If control of a robot's shoulder fails, a lug on the swinging arm must run into something solid. Design the piece on the fixed side. The datum is the shoulder axis and the machined seat; angles count from straight forward, upward positive.

- Seat on the aluminium housing, on a 141.5 mm radius: M10 threads at −105° and −93°, and 12 mm dowels that stand out 15 mm at −83° and −75°.
- A rubber pad, 36 x 42 x 18 mm, faces the lug at −68°, centred on the same radius and about 30 mm above the seat. Two M5 screws, 20 mm apart radially, hold it.
- Steady push: 2690 N m from the drive and 955 N m of weight, so 3645 / 0.1415 = 26 kN along the arc.
- The arm may arrive stretched out at its full 140.5° a second (2.45 rad/s). The 20 kg load, 1.7 m from the shoulder, then makes 58 kg m², and the arm and its motor an estimated 80 more: about 140 in all.
- A reducer fills the space inside a radius of 122 mm. The arm sweeps past 62 mm above the seat.
- The lug is 34 mm wide, with flat sides along the arm, and reaches from 127 to 165 mm off the axis. It meets the pad with the arm at −52°. The arm works down to −50°, and that travel must stay free.
- Dry workshop; 400 a year.

The 26 kN push runs along the arc, so the body is a curved block that follows it: 36 mm wide on the 141.5 mm radius, from −112° to a flat end at about −70°, with a round end beyond −112°. It clears the reducer by 1.5 mm. It is flame cut from 50.8 mm C45 plate, milled on its flat end, then drilled, reamed and blackened. That thickness backs the whole crush tube on that end, with 8 mm above it for its folds, and stays 11 mm clear of the arm.

An arm that arrives at full speed brings 0.5 x 140 x 2.45² = 420 J. The rubber pad's screw heads would leave it 11 mm to squeeze: 420 / 0.011 + 26,000 = 64 kN on average and about twice that at the peak, or some 570 MPa in the dowels, which would shear. So a steel crush tube takes the pad's place, and is asked of the pad's designer. It is 26 mm across and 26 mm long, and folds at 50 kN over 18 mm: (50 - 26) x 18 = 432 J. The pad's two screws would run into its wall, so one M5 screw holds it, through a 4 mm disc pressed into its foot. Disc and screw head stand 7 mm high, within the 8 mm that the folded tube keeps. A press must first show that the tube folds at that force and that far, 4° out of square and against the lug's aluminium. It is replaced after a hit.

The tube is 8 mm longer than the pad, so on an end at −68° the lug would meet it 3° sooner, inside the arm's working travel, and aslant, on one edge. The flat end is therefore cut parallel to the radius at −56° and 34 mm below it, from −68.3° at the outer corner to −72° at the inner one. The tube stands 142 mm out along that radius. It meets the lug at −52°, as the pad would, and stays within 4° of square to it; 6 mm of steel is left in front of the nearest dowel hole.

The dowels take the push. On the turned end it passes 12 mm outside their middle, and they stand 20 mm apart, so while the tube folds at 50 kN it also twists the block: 50 x 12 / 20 = 30 kN on each, mostly across the push. With the 25 kN that each takes along it, that makes 46 kN on the dowel nearer the tube: 46,000 / 113 mm² = 407 MPa in shear, and 46,000 / (12 x 15) = 256 MPa on the aluminium. Steady, at 26 kN, it is 212 MPa and 133 MPa. Cast aluminium begins to yield under a pin at about 256 MPa, so the housing's dowel holes are checked after a hit. Plain pins would shear, so hardened ones, to ISO 8734, are asked of the housing's designer. Their holes are reamed to 12.03 mm, so that the block slips onto both.

The screws only resist tipping. At 50 kN, 30 mm above the seat, that is 1500 N m over the block's outer edge, which bears about 19 mm beyond the middle of the screws: 1500 / (2 x 19) = 39 kN in each. They are tightened to 26 kN, and their threads in the aluminium hold twice that. Their heads are sunk 11.8 mm, which leaves 39 mm to clamp. The flat end has one M5 thread for the tube, well above the ends of the dowel holes.

The model, in CadQuery:

```python
"""J2 stop bracket."""

import math
import cadquery as cq

DRILL_POINT = 140

BRACKET_R, BRACKET_W, BRACKET_T, BRACKET_START = 141.5, 36, 50.8, -112  # the stop bracket: middle radius, width, thickness, the angle where its round end begins
FLAT_ANGLE, FLAT_DROP = -56, 34  # its flat end is parallel to the radius at that angle and so far below it, nearly square to the lug


def polar(r, angle):
    return r * math.cos(math.radians(angle)), r * math.sin(math.radians(angle))


BRACKET_BOLTS = [polar(BRACKET_R, a) for a in (-105, -93)]  # M10
BOLT_GRIP, BOLT_CLEARANCE, BOLT_COUNTERBORE = 39, 11, 18
BRACKET_DOWELS = [polar(BRACKET_R, a) for a in (-83, -75)]  # hardened, ISO 8734; they take the push, which passes 12 outside their middle
DOWEL_D, DOWEL_LENGTH = 12, 30
DOWEL_OVER = 0.03  # reamed over size in the bracket, so that it slips onto both
TUBE_BOLT_D, TUBE_TAP_DRILL, TUBE_THREAD, TUBE_DRILLED = 5, 4.2, 10, 12  # through the disc in the tube's foot


def point_of(d):
    return d / 2 / math.tan(math.radians(DRILL_POINT / 2))


def holes(plane, points, d, depth, core, drilled):
    """Copies of one revolved hole, wide to depth and then drilled on to a point."""
    cutter = (
        cq.Workplane("XZ")
        .polyline([
            (0, 0), (d / 2, 0), (d / 2, -depth), (core / 2, -depth),
            (core / 2, -drilled), (0, -drilled - point_of(core)),
        ])
        .close()
        .revolve(360, (0, 0), (0, 1))
        .val()
    )
    return cq.Workplane(plane).pushPoints(points).eachpoint(lambda place: cutter.moved(place), True)


def bracket_outline():
    start, half = BRACKET_START, BRACKET_W / 2
    inner, outer = BRACKET_R - half, BRACKET_R + half

    def end(radius):
        """Where the flat end cuts that radius."""
        return FLAT_ANGLE - math.degrees(math.asin(FLAT_DROP / radius))

    return (
        cq.Workplane("XY")
        .moveTo(*polar(inner, start))
        .threePointArc(polar(inner, (start + end(inner)) / 2), polar(inner, end(inner)))
        .lineTo(*polar(outer, end(outer)))
        .threePointArc(polar(outer, (start + end(outer)) / 2), polar(outer, start))
        .threePointArc(polar(BRACKET_R + 0, start) if half == 0 else tuple(
            a + b for a, b in zip(polar(BRACKET_R, start), polar(half, start - 90))), polar(inner, start))
        .close()
    )


along = cq.Vector(*polar(1, FLAT_ANGLE), 0)
outward = cq.Vector(*polar(1, FLAT_ANGLE + 90), 0)
tube_plane = cq.Plane(
    origin=along * 142 - outward * FLAT_DROP + cq.Vector(0, 0, 30),
    xDir=along,
    normal=outward,
)
joint = cq.Plane(origin=(0, 0, 0), xDir=(1, 0, 0), normal=(0, 0, -1))
reamed = DOWEL_LENGTH / 2 + 1

bracket = (
    bracket_outline()
    .extrude(BRACKET_T)
    .faces(">Z")
    .workplane(origin=(0, 0, 0))
    .pushPoints(BRACKET_BOLTS)
    .cboreHole(BOLT_CLEARANCE, BOLT_COUNTERBORE, BRACKET_T - BOLT_GRIP)
    .cut(holes(tube_plane, [(0, 0)], TUBE_BOLT_D, TUBE_THREAD, TUBE_TAP_DRILL, TUBE_DRILLED))
    .cut(holes(joint, [(x, -y) for x, y in BRACKET_DOWELS], DOWEL_D + DOWEL_OVER, reamed, DOWEL_D - 0.2, reamed + 2))
)

result = bracket
```
